This upright cross frame carries the wings' bending across the drone's body: 35 N·m from each side at 3 g. Datum: centre line, z up, in mm.

- The skins' inner faces lie at about z 174 and 328 at the centre, 196 and 315 at x 108, 237 and 296 at x 204, 246 and 292 at x 310.
- Side ribs have their inner faces at x ±343, with mortises 6.2 deep and 3.4 wide, from z 260.8 to 277.2.
- Bay walls, 3 thick, cross it at x 108 to 111. They are slotted from z 212 upward.
- A radar is screwed to its front by M4 threads at x ±70, z 232 and 288. Its hot fins span x ±59, z 204 to 302, with a battery behind the frame.
- Hatch rails, from x 101.3 to 107.3, hang up to 5.5 below the outer surface.
- Cable grommets for a 14 hole sit at x ±121, z 236.
- The shoes of the wings' spar sockets are bonded to its rear face at x ±111 to ±149, z 257 to 289. They bring in the bending, and need solid wood there.
- Some nose air must pass aft above the radar.

150 a year, and light.

Bending sets the shape, so the frame stays as deep as the skins allow and keeps its material at the top and bottom edges. It is laser-cut from 3 mm aircraft plywood, which is light and bonds well.

Where the bay walls cross, the frame's slots come from below and stop at z 212. They are only about 16 mm deep and leave some 95 mm of wood beneath the rail notches. Three windows on each side lighten the shallow outer part. At the outermost, 12 mm of wood remains above and below. If the frame took all 35 N·m there, each strip would carry about 1,000 N, or 28 MPa, before local bending round the window. That calls for a load test.

Tenons enter the side ribs. The frame is closed behind the radar's fins, which keeps the hot air from the battery, and a 112 x 10 mm window above the radar lets air through.

The model, in CadQuery:

```python
"""Main frame. It is closed behind the radar's fins, and keeps their heat off the battery.

Drawn flat: x runs across the body, y is the brief's z, and the plate's middle lies on z = 0.
"""

import math
import cadquery as cq

SKIN = 0.7
BOND = 0.1
INSIDE = SKIN + BOND
SWEEP = math.tan(math.radians(23))
NOSE_ROUND, NOSE_POINT, LEAD_BACK = 15, 0.12, 4
CREASE_X, NOTCH_X, ROOT_X, KINK_X, END_X = 99, 193, 395, 985, 1318
TIP_Z = 221
STATIONS = {0: (235, -660, 236, 108, 68), CREASE_X: (249, -631, 240, 92, 70), NOTCH_X: (258, -506, 240, 44, 17),
            ROOT_X: (263, -508, 238, 38, 11), KINK_X: (269, -663, 263, 22, 9), END_X: (TIP_Z, -732, TIP_Z, 9, 9)}
HUMP = ((1.5, 3.4, 3.0), (1.6, 3.6, 3.0))
FOIL = ((3.3, 2.2, 1.5), (3.8, 1.8, 2.6))
KINK_FOIL = ((3.3, 2.0, 0.3), (3.8, 3.6, 5.5))
TIP_FOIL = ((3.1, 2.5, 2.6), (3.1, 2.5, 2.6))
SHAPES = {0: HUMP, CREASE_X: HUMP, NOTCH_X: FOIL, ROOT_X: FOIL, KINK_X: KINK_FOIL, END_X: TIP_FOIL}
CROWN = tuple(CREASE_X * k / 9 for k in range(-9, 10))
BLEND = tuple(NOTCH_X + 4.5 * k for k in range(-2, 3))
FLANK = tuple(CREASE_X + (BLEND[0] - CREASE_X) * k / 5 for k in range(6))
BAY_X = 108
RAIL_DEPTH = 5.5
RAIL_PAD = 6
ARM_X = 350
ARM_RIB_W = 14
PLY = 3
MAIN_Y = -184.5
MAIN_LAP_Z = 212  # the main frame carries the wings' bending, so its slots are short and the bay walls' are long
TRUNK_X = 121
MAIN_HOLE_Z = 236
GROMMET_D = 14
FRAME_TENON, TENON_L = (261, 277), 6  # the ends of the frame in the arm ribs
RADAR = (-90, 90, -183, -139, 204, 302)
RADAR_SCREWS = [(x, z) for x in (-70, 70) for z in (232, 288)]


def mix(a, b, s):
    return a + (b - a) * s


def between(x):
    """Leading edge, trailing edge, and the weights of the upper and the lower curve, between two stations."""
    xs = list(STATIONS)
    k = min(sum(x > v for v in xs[1:]), len(xs) - 2)
    a, b = xs[k], xs[k + 1]
    s = swell = (x - a) / (b - a)
    lead = -SWEEP * x - LEAD_BACK
    if k == 0:
        s = (math.hypot(x, NOSE_ROUND) - NOSE_ROUND) / (math.hypot(b, NOSE_ROUND) - NOSE_ROUND)
        lead, swell = (-SWEEP * b - LEAD_BACK) * s, s * mix(0.6, 1, s)
    elif k == 1:
        swell = s * mix(1.7, 1, s)
    weights = [mix(STATIONS[a][3 + i] * p, STATIONS[b][3 + i] * q, swell) for i in (0, 1) for p, q in zip(SHAPES[a][i], SHAPES[b][i])]
    return [lead, *(mix(p, q, s) for p, q in zip(STATIONS[a][:3], STATIONS[b][:3])), *weights]


def station(x):
    """The section at x. The body's flank runs out into the wing in a blend."""
    x = abs(x)
    row = between(x)
    if BLEND[0] < x < BLEND[-1]:
        s = (x - BLEND[0]) / (BLEND[-1] - BLEND[0])
        row = [mix(mix(a, b, s), mix(b, c, s), s) for a, b, c in zip(between(BLEND[0]), between(NOTCH_X), between(BLEND[-1]))]
    return *row[:4], (row[4:7], row[7:])


def foil(x, t, side, depth=0.0):
    """(y, z) at a depth under the upper (side 1) or lower (-1) surface; t is 0 at the leading and 1 at the trailing edge."""
    y0, z0, y1, z1, curves = station(x)
    a, b, c = curves[side < 0]

    def inside(t):
        u = t * mix(NOSE_POINT, 1, t)
        return mix(y0, y1, u), mix(z0, z1, u) + side * t * (1 - u) * (a * (1 - u) ** 2 + 2 * b * u * (1 - u) + c * u * u)

    (y, z), (ya, za), (yb, zb) = inside(t), inside(t - 1e-4), inside(t + 1e-4)
    return y, z + side * (SKIN - depth) * math.hypot(1, (zb - za) / (yb - ya))


def level(x, y, side, depth=0.0):
    """The height of that surface over a point of the plan."""
    y0, _, y1, _, _ = station(x)
    t = (math.sqrt(NOSE_POINT ** 2 + 4 * (1 - NOSE_POINT) * (y - y0) / (y1 - y0)) - NOSE_POINT) / (2 - 2 * NOSE_POINT)
    return foil(x, t, side, depth)[1]


def across(*panels):
    """The crown, and these panels on both sides of it."""
    return [[-x for x in xs[::-1]] for xs in panels[::-1]] + [CROWN, *panels]


def steps(a, b, count=16):
    return [mix(a, b, k / count) for k in range(count + 1)]


def frame_outline(y):
    """From arm rib to arm rib between the skins, with a tenon into each."""
    end = ARM_X - ARM_RIB_W / 2
    runs = across(FLANK, BLEND, steps(BLEND[-1], end, 6))

    def edge(side):
        return [[(x, side * min(side * level(x, y + t * PLY / 2, side, INSIDE) for t in (-1, 1))) for x in run] for run in runs]

    upper, lower = edge(1), edge(-1)
    z0, z1 = FRAME_TENON
    tip = end + TENON_L
    outline = cq.Workplane("XY").moveTo(*upper[0][0])
    for run in upper:
        outline = outline.spline(run[1:], includeCurrent=True)
    outline = outline.lineTo(end, z1).lineTo(tip, z1).lineTo(tip, z0).lineTo(end, z0).lineTo(*lower[-1][-1])
    for run in lower[::-1]:
        outline = outline.spline(run[-2::-1], includeCurrent=True)
    return outline.lineTo(-end, z0).lineTo(-tip, z0).lineTo(-tip, z1).lineTo(-end, z1).close()


def window(x0, x1, y0, y1, r=0):
    """The cutter for a window."""
    cutter = cq.Workplane("XY").box(abs(x1 - x0), y1 - y0, 2 * PLY)
    if r:
        cutter = cutter.edges("|Z").fillet(r)
    return cutter.translate(((x0 + x1) / 2, (y0 + y1) / 2, 0))


def holes(d, *points):
    """The cutters for round holes."""
    return cq.Workplane("XY").workplane(offset=-PLY).pushPoints(points).circle(d / 2).extrude(2 * PLY)


frame = (
    frame_outline(MAIN_Y)
    .extrude(PLY / 2, both=True)
    .cut(window(-56, 56, RADAR[5] + 4, RADAR[5] + 14, 4))
    .cut(holes(4.5, *RADAR_SCREWS))
)
rail = level(BAY_X, MAIN_Y, 1) - RAIL_DEPTH - 2
for side in (1, -1):
    frame = (
        frame.cut(window(side * (BAY_X - 0.1), side * (BAY_X + PLY + 0.1), 150, MAIN_LAP_Z))
        .cut(window(side * (BAY_X - RAIL_PAD - 1.5), side * BAY_X, rail, 400))
        .cut(window(side * 78, side * 100, 216, 290, 10))
        .cut(holes(GROMMET_D, (side * TRUNK_X, MAIN_HOLE_Z)))
    )
    for x0, x1, z0, z1 in ((182, 226, 250, 284), (236, 280, 254, 282), (290, 330, 258, 280)):
        frame = frame.cut(window(side * x0, side * x1, z0, z1, 10))

result = frame
```
